A petrol-fuelled drone is filled and vented through two M12 valves in its left flank, and petrol attacks the ASA skin there, so a separate panel must carry them; one per aircraft, 12 a year. The skin is curved both ways and has an opening 33 mm wide and 65 mm high, centred 4 mm below the middle of the two valves, which sit 28 mm apart, one above the other. Each valve has a 10 mm long thread, an 18 mm flange outside, and inside a 6 mm thick nut and a hose barb that may drip; drips must end up outside the aircraft.

Three demands shape this panel: petrol, a doubly curved seat and a drip catcher behind it. Sintered PA12 bears petrol and gives all three in one piece without a tool, which suits twelve a year. Two-pack polyurethane paint, which also bears petrol, closes its surface.

The middle is a flat plate, 32 × 64 mm and 3.7 mm thick. With the 6 mm nut that makes 9.7 mm, just within the valve's 10 mm thread. The two holes are 12.4 mm.

Around it the back of a 48 × 80 mm flange follows the skin's curve, with 0.15 mm for glue, and covers the cut edge by 7.5 mm, so that spilt petrol does not reach it.

Inside, below the barbs, a gutter with 1.2 mm walls reaches 20 mm inward. A 3 mm hole at its bottom weeps to the outside.

The model, in CadQuery:

```python
"""Filler panel. Carries both fuel valves, and its flange covers the shell's cut edge. A gutter under their barbs weeps to the outside. z points outward, y up."""

import math
import cadquery as cq

GLUE = 0.15  # bond line
SEAM_DRAFT = 1.5  # of a half shell at its rim
PANEL_HOLE = 12.2
FUSELAGE = (
    (0, 0, 289, 289, 2.0, 289),
    (30, 38, 279, 326, 2.1, 290),
    (100, 75, 270, 380, 2.2, 291),
    (200, 109, 257, 434, 2.3, 293),
    (300, 130, 245, 469, 2.3, 297),
    (450, 146, 232, 501, 2.4, 305),
    (600, 152, 224, 520, 2.4, 320),
    (800, 154, 220, 535, 2.5, 345),
    (1000, 152, 222, 543, 2.5, 368),
    (1200, 147, 229, 547, 2.5, 386),
    (1400, 133, 256, 539, 2.5, 398),
    (1550, 113, 290, 521, 2.5, 404),
    (1650, 92, 313, 503, 2.6, 406),
    (1720, 76, 326, 486, 2.6, 406),
)
STOPPER_Z = 398
NIPPLE_PITCH = 14
FILLER_SPOT = (985, STOPPER_Z)
FILLER_BODY, FILLER_DROP, FILLER_LAP, FILLER_FACE, GUTTER = (32, 64), 4, 8, (-2.5, 1.2), (20, 8)  # FACE: inside and outside, from the skin; GUTTER: reach and height
SIDES = (1, -1)
ALOFT = cq.Vector(0, 0, 1)


def bisect(values, s):
    """How many of the rising values lie at or below s."""
    return sum(value <= s for value in values)


def smooth(knots, rows, s):
    """The row at s, on curves through the given rows that never overshoot them."""
    k = max(min(bisect(knots, s), len(rows) - 1) - 1, 0)
    h, out = knots[k + 1] - knots[k], []
    t = (s - knots[k]) / h
    for column in zip(*rows):
        rates = [(b - a) / (v - u) for a, b, u, v in zip(column, column[1:], knots, knots[1:])]
        slopes = [rates[0], *(2 * p * q / (p + q) if p * q > 0 else 0 for p, q in zip(rates, rates[1:])), rates[-1]]
        out.append((1 + 2 * t) * (1 - t) ** 2 * column[k] + t * (1 - t) ** 2 * h * slopes[k] + t * t * (3 - 2 * t) * column[k + 1] + t * t * (t - 1) * h * slopes[k + 1])
    return out


def row_at(rows, y):
    """Half width, belly, crown, fullness and widest line at y."""
    nose = rows[0][0]
    return smooth([math.sqrt(r[0] - nose) for r in rows], [r[1:] for r in rows], math.sqrt(max(y - nose, 0)))


def flank(rows, y, count=18):
    """One side of the section at y, from crown to belly."""
    half, belly, crown, power, mid = row_at(rows, y)
    lean = math.tan(math.radians(SEAM_DRAFT))
    fine = []
    for a in (math.pi * k / 240 for k in range(241)):
        r = (abs(math.sin(a)) ** power + abs(math.cos(a)) ** power) ** (-1 / power)
        x, high = half * r * math.sin(a), crown - mid if a < math.pi / 2 else mid - belly
        fine.append(cq.Vector(x, y, mid + r * math.cos(a) * (high - x * lean)))
    run = [0]
    for a, b in zip(fine, fine[1:]):
        run.append(run[-1] + (b - a).Length)
    points = [cq.Vector(0, y, crown)]
    for k in range(1, count):
        s = run[-1] * k / count
        i = bisect(run, s) - 1
        points.append(fine[i] + (fine[i + 1] - fine[i]) * ((s - run[i]) / (run[i + 1] - run[i])))
    points.append(cq.Vector(0, y, belly))
    ways = [cq.Vector(side, 0, -lean) * (run[-1] / count) for side in SIDES]
    return cq.Edge.makeSpline(points, tangents=ways, parameters=list(range(count + 1)), scale=False)


def closed(edge):
    return cq.Wire.assembleEdges([edge, cq.Edge.makeLine(edge.endPoint(), edge.startPoint())])


def stations(first, last, count=52):
    """Places along a body, close together at its ends and closest at its nose."""
    return [first + (last - first) * (0.02 * u + 2.74 * u * u - 1.76 * u ** 3) for u in (k / count for k in (0, 0.5, 1, 1.5, 2, 2.6, 3.2, *range(4, count + 1)))]


def half_body(rows):
    """The half on +x."""
    return cq.Solid.makeLoft([closed(flank(rows, y)) for y in stations(rows[0][0] + 1, rows[-1][0])])


def on_skin(rows, y, z):
    """The point of the outer skin at y and z on +x, and the way out of it."""
    def point(at, height):
        side, low, high = flank(rows, at), 0, 1
        for _ in range(24):
            middle = (low + high) / 2
            if side.positionAt(middle).z > z + height:
                low = middle
            else:
                high = middle
        return cq.Vector(side.positionAt(low).x, at, z + height)
    normal = (point(y + 2, 0) - point(y - 2, 0)).cross(point(y, 2) - point(y, -2)).normalized()
    return point(y, 0), normal


def rounded(width, height, radius, z, amount):
    return (
        cq.Workplane("XY", origin=(0, -FILLER_DROP, z))
        .rect(width, height)
        .extrude(amount)
        .edges("|Z")
        .fillet(radius)
    )


FILLER_AT = on_skin(FUSELAGE, *FILLER_SPOT)
FILLER_PLANE = cq.Plane(FILLER_AT[0], ALOFT.cross(FILLER_AT[1]), FILLER_AT[1])

(width, high), (inside, outside), (reach, deep), wall = FILLER_BODY, FILLER_FACE, GUTTER, 1.2
low = -FILLER_DROP - high / 2 + 4


def gutter(grow):
    return (
        cq.Workplane("YZ")
        .polyline([
            (low - 3 + grow, inside),
            (low + grow, inside - reach + grow),
            (low + deep - 3, inside - reach + grow),
            (low + deep - 3, inside),
        ])
        .close()
        .extrude(width / 2 - 2 - grow, both=True)
    )


skin = half_body(FUSELAGE).moved(cq.Location(FILLER_PLANE).inverse * cq.Location(cq.Vector(GLUE, 0, 0)))

panel = (
    rounded(width + 2 * FILLER_LAP, high + 2 * FILLER_LAP, 4 + FILLER_LAP, outside, -6)
    .cut(cq.Workplane(obj=skin))
    .union(rounded(width, high, 4, inside, outside - inside))
    .union(gutter(0))
    .cut(gutter(wall))
)

holes = (
    cq.Workplane("XY", origin=(0, 0, inside))
    .pushPoints([(0, side * NIPPLE_PITCH) for side in SIDES])
    .circle((PANEL_HOLE + 0.2) / 2)
    .extrude(outside - inside)
)
weep = cq.Workplane("XY", origin=(0, low - 0.2, inside)).circle(3 / 2).extrude(outside - inside)

result = panel.cut(holes).cut(weep)
```
